On one jaw of a grapple, a 24.9 mm pin passes through several lugs and eyes. Between a middle lug and the eye of a linkage bar, the pin is unsupported. We want a piece there that holds it.

Measure from the middle lug's outer face. The lug ends in a round eye of 50 mm diameter with a 25 mm pin hole, and the new piece belongs to it. The bar's eye starts at 25 mm and ends at 55; it turns on the pin and must stay free. The next lug starts at 56 mm.

The bar pushes on its eye with up to 35 kN, in either direction. Lugs and this piece are bored in line once the jaw is welded. Two per grapple, 600 a year.

Without support, the pin would span 56 mm from lug to lug with 35 kN on it. A boss 24 mm long cuts that to 32 mm, and leaves 1 mm to the bar's eye. The bar's load then falls midway between boss and outer lug, so the boss takes about 17.5 kN: 32 MPa over the 25 × 22 mm of bore between its chamfers.

It is a plain ring turned from S355 tube, which welds readily to the lug. The outside is 45 mm. That gives a 10 mm wall, and leaves a 2.5 mm ledge of the lug's 50 mm eye all round for the fillet weld.

The bore is finished to 25 mm together with the lugs, after welding, so the piece goes in with stock left inside. Both ends are chamfered by 1 mm, inside and out.

The model, in build123d:

```python
"""Lug boss."""

from build123d import *

LEAD_IN = 1
PIN_D = 25
CYLINDER_LUG_X = 21
INNER_LUG_X = 45
LUG_BOSS_D = 45
LUG_BOSS_L = INNER_LUG_X - CYLINDER_LUG_X


def half_section(outside, inside=()):
    """The face that a turned piece is revolved from; both lists hold (diameter, z) with z rising."""
    inside = inside or [(0, outside[0][1]), (0, outside[-1][1])]
    with BuildSketch(Plane.XZ) as sketch:
        with BuildLine():
            Polyline([(d / 2, z) for d, z in [*outside, *reversed(inside)]], close=True)
        make_face()
    return sketch.sketch


def chamfered(d, low, high, lead=LEAD_IN):
    """A plain diameter with a chamfer at each end; a negative lead suits a bore."""
    return [(d - 2 * lead, low), (d, low + abs(lead)), (d, high - abs(lead)), (d - 2 * lead, high)]


outside = LUG_BOSS_D
bore = PIN_D
length = LUG_BOSS_L

with BuildPart() as part:
    revolve(half_section(chamfered(outside, 0, length), chamfered(bore, 0, length, -LEAD_IN)), Axis.Z)

result = part.part
```
